- Job: on a robot's wrist drive shaft, hold a mitre gear at the right distance from its mate. Each machine's mesh is set at assembly through this part.
- Datum: the front face of the shaft's ball bearing, measured along the shaft.
- A circlip for a 30 mm shaft lies from 0 to 1.5 mm. Its ring reaches a radius of 17.8 mm opposite the lugs and thins to 16.4 mm towards them; the lugs reach 19.3 mm.
- The gear's flat back face stands at 131 mm nominal. Its hub is 45 mm across, with a 30 mm bore.
- The shaft between them is 30 mm or slightly less, and the part goes on from the gear's end, before the gear's key, which stands 1.9 mm proud of the shaft.
- Room around it: a bore of 68 mm.
- Load: the teeth push the gear towards the circlip with about 0.6 kN at peak torque.
- It turns with the shaft at about 1,500 rpm, in grease.
- 200 a year.

The gap from circlip to gear is 131 − 1.5 = 129.5 mm, and it must be adjustable for each machine. A plain sleeve does this: its length is the adjustment, and grinding one end moves the gear. But grinding only shortens it, and a sleeve of the nominal 129.5 mm would have nothing to spare where a gear must stand nearer its mate. So it comes to assembly 1 mm longer, at 130.5 mm.

The bore is 31 mm, so the sleeve slides over the 30 mm shaft with half a millimetre all round. It does not pass the gear's key, which must be out whenever the sleeve goes on or comes off. The shaft needs no thread or extra shoulder. The outside is 35 mm, a radius of 17.5, so the wall rests fully on the circlip's broad part, overhangs it by about 1 mm where the ring thins, and stays well inside the gear's 45 mm hub.

That leaves a 2 mm wall with 207 mm² of section. The peak thrust of 0.6 kN gives about 3 MPa, so strength decides nothing; square ends do.

I saw it from drawn C45 tube, grind both ends square at 130.5 mm, and grind one end to each machine's length at assembly. Both diameters run clear of their neighbours and can stay as drawn.

The model, in CadQuery:

```python
"""Mitre spacer, as it comes to assembly: 1 mm over its nominal length, for grinding. z = 0 is the end on the gear; z runs back towards the circlip."""

import cadquery as cq

FOREARM_LENGTH = 1280
J4_REDUCER = {"face": 50}
LARGE_MITRE = {"back": 80}
FOREARM_END = 1000
BEARINGS = {"6306": (30, 72, 19)}
CIRCLIPS = {"Circlip 30": {"thick": 1.5}}  # DIN 471
WRIST_SEAT = FOREARM_END + J4_REDUCER["face"] - FOREARM_LENGTH
GRINDING_STOCK = 1  # on the spacer's length; comes off as each machine's mesh needs
MITRE_SPACER = (31, 35, -WRIST_SEAT - BEARINGS["6306"][2] - CIRCLIPS["Circlip 30"]["thick"] - LARGE_MITRE["back"] + GRINDING_STOCK)


def sleeve(bore, outside, width):
    """A bush, washer, shim or spacer."""
    return cq.Workplane("XY").circle(outside / 2).circle(bore / 2).extrude(width)


result = sleeve(*MITRE_SPACER)
```
